Six servos that move a robot's head stand upright in a carrier, and this part holds their tops; the datum is the body's axis at the height of six posts for 2.5 mm screws, which stand 56 mm out and 24 mm to either side of three directions 120° apart. In each direction a pair of cases, 40 mm wide together, reaches from radius 46.6 to 69.6 mm with tops at -1.3 mm under 2 mm foam pads, takes 2 mm screws in its back at -3.3 mm, 2 mm either side of its middle, and pushes sideways with up to 19 N a servo. On its inner face each case has a horn 16 mm across and 3 mm thick, centred 10 mm from the pair's middle plane at -10.8 mm. The horns carry levers at radius 37 to 44 mm, which swing to within 3.5 mm of that plane above the datum and 0.8 mm below it. A shell stands round it all at radius 73.7 mm, a loudspeaker below must be heard, and an 8.2 mm bundle of leads rises on the axis and has to be gripped there because it moves above; 10,000 a year, indoors, beside warm servos.

The levers and the speaker leave room for little more than three pads and thin links. The cap is therefore a three-armed star: a 2.2 mm plate over each pair, joined to a 16 mm hub by spokes 4.4 mm wide. Each spoke stays 1.3 mm clear of the levers, and sound leaves between them.

Tabs 6 mm deep reach down round each pair. Those at the sides take the 19 N pushes, one in front stands between the horns, and one behind has open slots for the back screws. The plate squeezes the foam to 1.3 mm, so cases of slightly different height all sit firmly.

Ribs on top stiffen the spokes and the strips between the posts. A slit sleeve rises from the hub: leads are pressed in from the side, and a cable tie closes it on them.

It is moulded in polycarbonate, which stays stiff when warm, with a flat parting under the plate.

The part in CadQuery (millimetres):

```python
"""Servo cap. z points up, and the datum, the height of the posts' tops, is z = 130.8."""

import math
import cadquery as cq

DRAFT = 0.6
WALL = 2.2
RIB = 1.6
SMALL, MEDIUM, LARGE = 2, 2.5, 2.9  # tapping screws
CLEAR = {SMALL: 2.2, MEDIUM: 2.8, LARGE: 3.2}
BOSS = {SMALL: 4.2, MEDIUM: 5.2, LARGE: 6.0}
FOAM_GAP = 1.3
NECK_BORE = 8.2
SLEEVE_WALL = 1.1
SLEEVE_SLIT = 2.4
SLEEVE_H = 7.5
SERVO_W = 20
SERVO_D = 23
SERVO_NOSE = 9.5
HORN_H = 3
SERVO_HOLES = [(x, y) for x in (-8, 8) for y in (7.5, -22.5)]
SERVO_BACK = HORN_H + SERVO_D
PAIRS = (60, 180, 300)
CRANK_Z = 120
CRANK_OFFSET = SERVO_W / 2
HORN_R = 43.6
CARRIER_Z = 82
PEDESTAL_SIDE = 61
CAP_Z = CRANK_Z + SERVO_NOSE + FOAM_GAP
CASE_IN, CASE_OUT = HORN_R + HORN_H, HORN_R + SERVO_BACK
CAP_POST = (56, 24)
CAP_SKIRT = 6
CAP_HUB = 8
CAP_SPOKE = 4.4
SERVO_PLAY = 0.15
SERVO_WALL, SERVO_SCREW_Y = 2, CRANK_OFFSET - SERVO_HOLES[-1][0]  # each servo's back is screwed to the carrier below and to the cap above


def lean(root, tip):
    """What the draft takes off a side between two heights."""
    return abs(tip - root) * math.tan(math.radians(DRAFT))


def facing(angle):
    """The frame whose x points that way."""
    return cq.Location((0, 0, 0), (0, 0, 1), angle - 90)


def peg(d, root, tip):
    """A boss or core pin on the z axis: d across at its tip, growing toward its root below."""
    return cq.Workplane(obj=cq.Solid.makeCone(d / 2 + lean(root, tip), d / 2, tip - root, cq.Vector(0, 0, root)))


def blade(x0, x1, y0, y1, root, tip):
    """A rib, wall or pocket: these sizes at its tip, growing toward its root."""
    grow = lean(root, tip)
    plane = cq.Plane(((x0 + x1) / 2, (y0 + y1) / 2, root), (1, 0, 0), (0, 0, 1 if tip > root else -1))
    return (
        cq.Workplane(plane)
        .rect(x1 - x0 + 2 * grow, y1 - y0 + 2 * grow)
        .extrude(abs(tip - root), taper=DRAFT)
    )


def sleeve_way(bore, under, tip):
    """The bore of a sleeve, and its slit toward -x."""
    slit = blade(-bore / 2 - SLEEVE_WALL - 3, 0, -SLEEVE_SLIT / 2, SLEEVE_SLIT / 2, under, tip)
    return peg(bore, under, tip).union(slit)


SERVO_SCREW_Z = [CRANK_Z + y for x, y in SERVO_HOLES[:2]]
HUB_TOP = CAP_Z + WALL + SLEEVE_H


def pedestal_outline():
    """Round a pair of servos, with the outer corners cut back for the shell round them."""
    side, nose, back = SERVO_W + 2.2, CASE_IN - 2.2, CASE_OUT + SERVO_WALL + lean(CARRIER_Z, SERVO_SCREW_Z[1])
    half = [(nose, side), (PEDESTAL_SIDE, side), (back - 3.5, SERVO_W - 2), (back, 8)]
    return [(x, -y) for x, y in half] + half[::-1]


skirt = CAP_Z - CAP_SKIRT

# one arm, along x
arm = (
    cq.Workplane("XY", origin=(0, 0, CAP_Z))
    .polyline(pedestal_outline()).close().extrude(WALL)
    .moveTo(CASE_IN / 2, 0).rect(CASE_IN, CAP_SPOKE).extrude(WALL)
    .moveTo(CAP_POST[0], 0).slot2D(2 * CAP_POST[1] + BOSS[MEDIUM] + 1, BOSS[MEDIUM] + 1, 90).extrude(WALL)
    .pushPoints([(CAP_POST[0], side * CAP_POST[1]) for side in (-1, 1)])
    .circle(CLEAR[MEDIUM] / 2).cutThruAll()
)
arm = arm.union(blade(CASE_IN - 1.8, CASE_IN - SERVO_PLAY, -CAP_SPOKE / 2, CAP_SPOKE / 2, CAP_Z, skirt))
arm = arm.union(
    blade(CASE_OUT + lean(skirt, SERVO_SCREW_Z[0]), CASE_OUT + SERVO_WALL - lean(skirt, SERVO_SCREW_Z[0]), -7, 7, CAP_Z, skirt)
)
for y in (-SERVO_SCREW_Y, SERVO_SCREW_Y):  # open slots for the servos' screws
    arm = arm.cut(
        blade(CASE_OUT - 1, CASE_OUT + 4, y - CLEAR[SMALL] / 2, y + CLEAR[SMALL] / 2, skirt, SERVO_SCREW_Z[0] + CLEAR[SMALL] / 2)
    )
for side in (-1, 1):
    y = side * (SERVO_W + SERVO_PLAY + 0.9)
    arm = arm.union(blade(CASE_IN, CAP_POST[0] - 4, y - 0.85, y + 0.85, CAP_Z, skirt))
arm = arm.union(blade(NECK_BORE / 2 + 0.5, CASE_IN + 4, -RIB / 2, RIB / 2, CAP_Z + WALL, CAP_Z + WALL + 2))
arm = arm.union(
    blade(CAP_POST[0] - 0.8, CAP_POST[0] + 0.8, 4 - CAP_POST[1], CAP_POST[1] - 4, CAP_Z + WALL, CAP_Z + WALL + 3)
)

cap = cq.Workplane("XY", origin=(0, 0, CAP_Z)).circle(CAP_HUB).extrude(WALL)
for angle in PAIRS:
    cap = cap.union(cq.Workplane(obj=arm.val().moved(facing(angle))))

# leads are pressed in through the sleeve's slit, and a cable tie draws it shut on them
cap = cap.union(peg(NECK_BORE + 2 * SLEEVE_WALL, CAP_Z, HUB_TOP))
cap = cap.cut(cq.Workplane(obj=sleeve_way(NECK_BORE, CAP_Z, HUB_TOP).val().moved(facing(180))))

result = cap
```
